A piston's rack is pushed away from its pinion by the teeth and needs a sliding support between its back and the wall of the greased, hard anodised cylinder, 63 mm in bore. Measured from the cylinder's axis, the rack's back is a flat rib 28.5 mm out, about 5.5 mm wide and 24 mm long, with two holes of 3 mm diameter, 3.5 mm deep and 10 mm apart along the stroke. Air at 8 bar pushes the piston with 2,494 N, and the 20° teeth and the rack's 13.5 mm offset together load the support with up to 2,494 × (0.364 × 57.5 + 13.5) / 49.3 = 1.7 kN; it slides 21.2 mm each way for 10,000 cycles, and with two in each actuator 10,000 are needed a year.

Aluminium on aluminium would seize here, so the support is a small acetal block, which slides well on a greased wall. Injection moulding gives it its curve and pegs in one shot, parted at the flat back.

- **Sliding face:** curved to 31.45 mm radius, 0.05 mm less than the cylinder, so it bears over its whole width. At 20 × 10 mm the pressure is 1,740 / 200 = 8.7 MPa.
- **Back:** flat on the rib. The rib is narrower than the pad, so the pressure there is about 18 MPa, still well below acetal's strength.
- **Thickness:** 2.95 mm at the middle, which fills the 3 mm gap and leaves just enough play to run.
- **Pegs:** two, 2.8 mm in diameter and 2.8 mm long. They fit loosely and do not bottom, as they only carry the pad along. The cylinder's wall keeps it in place, so it needs neither screw nor glue.

The model, in build123d:

```python
"""Guide pad, from the middle of its flat back, 28.5 mm out from the cylinder's axis; X runs along the stroke and Z out to the wall."""

from build123d import *

PLAY = 0.05
SLIP = 0.1
BORE_D = 63
RACK_BACK = 28.5
GUIDE_L = 20
PEGS = (-5, 5)
PEG_D = 3
UP, DOWN = (Align.CENTER, Align.CENTER, Align.MIN), (Align.CENTER, Align.CENTER, Align.MAX)
KEEP = Mode.INTERSECT

with BuildPart() as p:
    Box(GUIDE_L, 10, 5, align=UP)
    with Locations((0, 0, -RACK_BACK)):
        Cylinder(BORE_D / 2 - PLAY, GUIDE_L, rotation=(0, 90, 0), mode=KEEP)
    with Locations([(x, 0) for x in PEGS]):
        Cylinder((PEG_D - 2 * SLIP) / 2, PEG_D - 0.2, align=DOWN)

result = p.part
```
